This member joins the waist rail of a one-seat aircraft's frame to its skid, and carries a corner of the pilot's seat.

- Datum A: on the waist rail's axis. x forward, y inward, z up, in mm.
- Waist rail: 40 mm tube, running fore and aft and falling 7.4° toward the nose.
- Skid: 40 mm tube, level fore and aft, its axis through (-714, 65, -453).
- On the line between them, a 25 mm side bar joins 297 mm from A, and a 30 mm cross bar under the seat 518 mm from A.
- Worst load: 1.6 kN straight down from the seat bar, in a hard drop.
- All these tubes are 6061; the complete frame is aged, then coated.
- 12 a year.

The seat bar loads this member between its ends, so bending sizes it. It lies 32° from level, so 1.6 kN down puts 1.35 kN across it. With both ends welded, the moment is greatest at the skid: 1.35 kN x 0.518² x 0.330 / 0.847² = 167 N m.

A 30 x 2 tube has 1,155 mm³, which gives 145 MPa, and the load along the tube adds at most 5. Aged 6061 welds bear about 170, so this is enough, without much to spare.

It stays straight: sawn from stock 6061 tube and notched at both ends for the 40 mm rails, with 0.25 mm of play in the notch. The side bar and seat bar are notched to fit it, so its own wall stays whole where they join. A 3 mm vent, 90 mm from A, lets air out during welding.

The part in build123d (millimetres):

```python
"""Front diagonal right. The origin is A; z runs along the tube to the skid, and x square to it, forward and down."""

import math
from collections import namedtuple
from functools import cache
from build123d import *

Tube = namedtuple("Tube", "d wall")
Run = namedtuple("Run", "a b size")  # a straight length of tube, by two points on its axis
Strut = namedtuple("Strut", "run hosts")  # a straight tube, notched at both ends for the tubes that it meets
MAIN = Tube(40, 2)
SLIM = Tube(40, 1.5)
BRACE = Tube(30, 1.5)
STOUT, HEAVY, SIDE_BAR = Tube(30, 2), Tube(30, 3), Tube(25, 2)  # together they carry the pilot at 9 g forward, and the whole seat's 10.6 kN downward in a hard drop
NOTCH_PLAY = 0.25
VENT_D, VENT_AT = 3, 90  # lets the air out of a tube that is welded shut
PITCH = 7.4  # the waist falls toward the nose
WAIST = Pos(12, 0, 582) * Rot(0, PITCH, 0)
WAIST_Y, KINK_U, TAPER = 320, 810, 13
TAIL_U, TAIL_END, NOSE_U, NOSE_END = -1250, -1270, 1270, 1300
ROOF_Y, PEAK, KNEE, BROW_Z = 170, (-520, 1250), (535, 1018), 545
SKID_Y, SKID_Z, HEEL_X, TOE_X = 255, 29, -705, 705
POST_U, POST_FROM_PEAK, PILLAR_U, PILLAR_FROM_KNEE = -590, 92, 715, 55
DIAGONAL_U, VEE, SIDE_BAR_AT = (-615, 780), (50, 254, 15), 0.34  # the diagonals aim at one point under the skid's axis


def tan(angle):
    return math.tan(math.radians(angle))


def point(place, *xyz):
    return (place * Pos(*xyz)).position


def heading(run):
    return (run.b - run.a).normalized()


def square_to(way, axis):
    return (way - axis * way.dot(axis)).normalized()


def along(run, distance):
    """The point so far from the run's start, or from its end if negative."""
    return (run.a if distance >= 0 else run.b) + heading(run) * distance


def nearest(run, other):
    """The point of a run that lies closest to another's axis."""
    normal = heading(other).cross(heading(run).cross(heading(other)))
    return run.a + heading(run) * ((other.a - run.a).dot(normal) / heading(run).dot(normal))


def waist_y(u):
    return WAIST_Y - max(abs(u) - KINK_U, 0) * tan(TAPER)


def on_waist(u, side):
    return point(WAIST, u, side * waist_y(u), 0)


@cache
def rails(side):
    """The straight runs of each bent rail, from tail to nose."""
    tail, nose = on_waist(TAIL_U, side), on_waist(NOSE_U, side)
    nodes = {"waist": [on_waist(u, side) for u in (TAIL_END, -KINK_U, KINK_U, NOSE_END)],
             "upper": [tail, *(Vector(x, side * ROOF_Y, z) for x, z in (PEAK, KNEE)), Vector(nose.X, nose.Y, BROW_Z), nose],
             "lower": [tail, *(Vector(x, side * SKID_Y, SKID_Z) for x in (HEEL_X, TOE_X)), nose]}
    return {name: [Run(a, b, MAIN if name == "waist" else SLIM) for a, b in zip(p, p[1:])] for name, p in nodes.items()}


def strut(a, b, size, first, second):
    line = Run(a, b, size)
    return Strut(Run(nearest(line, first), nearest(line, second), size), (first, second))


@cache
def side_struts(side):
    waist, roof, skid = (rails(side)[name][1] for name in ("waist", "upper", "lower"))
    vee = Vector(VEE[0], side * VEE[1], VEE[2])
    rear, front = (strut(on_waist(u, side), vee, size, waist, skid) for u, size in zip(DIAGONAL_U, (HEAVY, STOUT)))
    bar = [d.run.a + (vee - d.run.a) * SIDE_BAR_AT for d in (rear, front)]
    return {"post": strut(on_waist(POST_U, side), along(roof, POST_FROM_PEAK), HEAVY, waist, roof),
            "pillar": strut(on_waist(PILLAR_U, side), along(roof, -PILLAR_FROM_KNEE), BRACE, waist, roof),
            "rear diagonal": rear, "front diagonal": front, "side bar": strut(*bar, SIDE_BAR, rear.run, front.run)}


def strut_place(s):
    way = heading(s.run)
    return Plane(s.run.a, x_dir=square_to(heading(s.hosts[0]), way), z_dir=way).location


def notch(place, run, host, play=NOTCH_PLAY):
    """The cutter that seats a run, which starts at its host, on that host: its axis in the piece, and its diameter."""
    centre = nearest(host, run) - square_to(heading(run), heading(host)) * (play / 2)
    return place.inverse() * Plane(centre, z_dir=heading(host)).location, host.size.d + play


def backward(run):
    return Run(run.b, run.a, run.size)


def strut_notches(s):
    return [notch(strut_place(s), run, host) for run, host in zip((s.run, backward(s.run)), s.hosts)]


def cut_notches(notches):
    for axis, d in notches:
        with Locations(axis):
            Cylinder(d / 2, 4 * d, mode=Mode.SUBTRACT)


s = side_struts(-1)["front diagonal"]

size = s.run.size
with BuildPart() as tube:
    with BuildSketch():
        Circle(size.d / 2)
        Circle(size.d / 2 - size.wall, mode=Mode.SUBTRACT)
    extrude(amount=(s.run.b - s.run.a).length)
    cut_notches(strut_notches(s))
    with BuildSketch(Plane.YZ):
        with Locations((0, VENT_AT)):
            Circle(VENT_D / 2)
    extrude(amount=-size.d, mode=Mode.SUBTRACT)

result = tube.part
```
